Design the piece that keeps a camera's image sensor square to its rear lens. Origin: the lens axis, at the plane where the sensor board rests; x runs toward the lens.

- Board: 26 wide, 29 high, on M2 × 6 screws through 1.6 mm at y ±9.8. The sensor stands 2.3 mm off it and stays within a 14 mm square, 0.3 mm of centring each way included.
- Rear lens: M12 × 0.5, its thread running from x 8.3 to 18.8. It is turned for focus, 1 mm either way, then locked by a ring 2 mm thick on the same thread.
- Housing: seats 8.5 mm below the axis, M3 threads at x 7.25, y ±15.4.
- On top, a cable clip needs an M3 thread at x 10, y 8.5.

No dust or stray light may reach the sensor from the sides. Acceleration is 5 g. Quantity: 1,500 a year.

Squareness decides the picture here, so the board's face, the foot and the lens thread are all cut in one set-up from solid 6061. Black anodising keeps reflections down; the fits are masked.

The block is 24 mm wide, 17 mm high and 14.5 mm long. Feet 3.5 mm thick widen it to 37.4 mm for the two floor screws, which a driver reaches from above.

A pocket, 15.2 mm square and 3 mm deep, takes the sensor and leaves 0.7 mm in front. Its corners are rounded to 1.6 mm. In a pocket 14.4 mm square they would cut 0.38 mm into the corners of the 14 mm square that the sensor needs with its centring, so the sensor couldn't be centred over its full 0.3 mm each way. At 15.2 mm the pocket clears the square's corners by nearly 0.2 mm and leaves walls of 0.9 mm above and below. With the board closing the back and the lens the front, the sensor is shut in.

The M12 thread runs from the pocket to the front face. The lens engages 6.2 mm of it at the middle of its travel and 5.2 mm at its most forward. The front face ends 4.3 mm short of the lens's head, which leaves 2.3 mm for focusing behind the lock ring.

CAD program (build123d, mm):

```python
"""Sensor bracket. Board and rear lens shut the sensor in; the lens is focused in the fine thread."""

from build123d import *

AXIS_Z = 20
SEAT_Z = 11.5
PITCH = {2: 0.4, 2.5: 0.45, 3: 0.5}
CLEAR = {1.8: 2, 2: 2.2, 2.5: 2.7, 3: 3.2}
PRISM_H = 10
FOOT_T = AXIS_Z - PRISM_H / 2 - SEAT_Z
REAR_THREAD = 12
BRACKET_L = 14.5
BRACKET_W = 24
BRACKET_FOOT_W = 37.4
BRACKET_Y = 15.4
POCKET, POCKET_DEPTH, POCKET_R, SENSOR_Y, SENSOR_TAP = 15.2, 3, 1.6, 9.8, 5.1  # its round corners clear the sensor's 14 mm square
BRACKET_H, BRACKET_HOLES = 2 * (AXIS_Z - SEAT_Z), [(BRACKET_L / 2, s * BRACKET_Y) for s in (-1, 1)]
SENSOR_HOLES = [(-SENSOR_Y, 0), (SENSOR_Y, 0)]
CLIP_HOLE = (10, 8.5)
CLIP_TAP = 5.3
DOWN = (Align.CENTER, Align.CENTER, Align.MAX)
CUT = Mode.SUBTRACT


def tapped(d, depth):
    """A blind thread and its tap drill, down from z = 0."""
    with BuildPart() as hole:
        Cylinder(d / 2, depth, align=DOWN)
        Cylinder((d - PITCH[d]) / 2, depth + 1.6 * PITCH[d], align=DOWN)
    return hole.part


with BuildPart() as p:
    with BuildSketch(Plane.YZ):
        Rectangle(BRACKET_W, BRACKET_H)
        with Locations((0, (FOOT_T - BRACKET_H) / 2)):
            Rectangle(BRACKET_FOOT_W, FOOT_T)
        Circle(REAR_THREAD / 2, mode=CUT)
    extrude(amount=BRACKET_L)
    with BuildSketch(Plane.YZ):
        RectangleRounded(POCKET, POCKET, POCKET_R)
    extrude(amount=POCKET_DEPTH, mode=CUT)
    with Locations(*[(0, y, z) for y, z in SENSOR_HOLES]):
        add(tapped(2, SENSOR_TAP), rotation=(0, -90, 0), mode=CUT)
    with Locations(*BRACKET_HOLES):
        Hole(CLEAR[3] / 2)
    with Locations((*CLIP_HOLE, BRACKET_H / 2)):
        add(tapped(3, CLIP_TAP), mode=CUT)

result = p.part
```
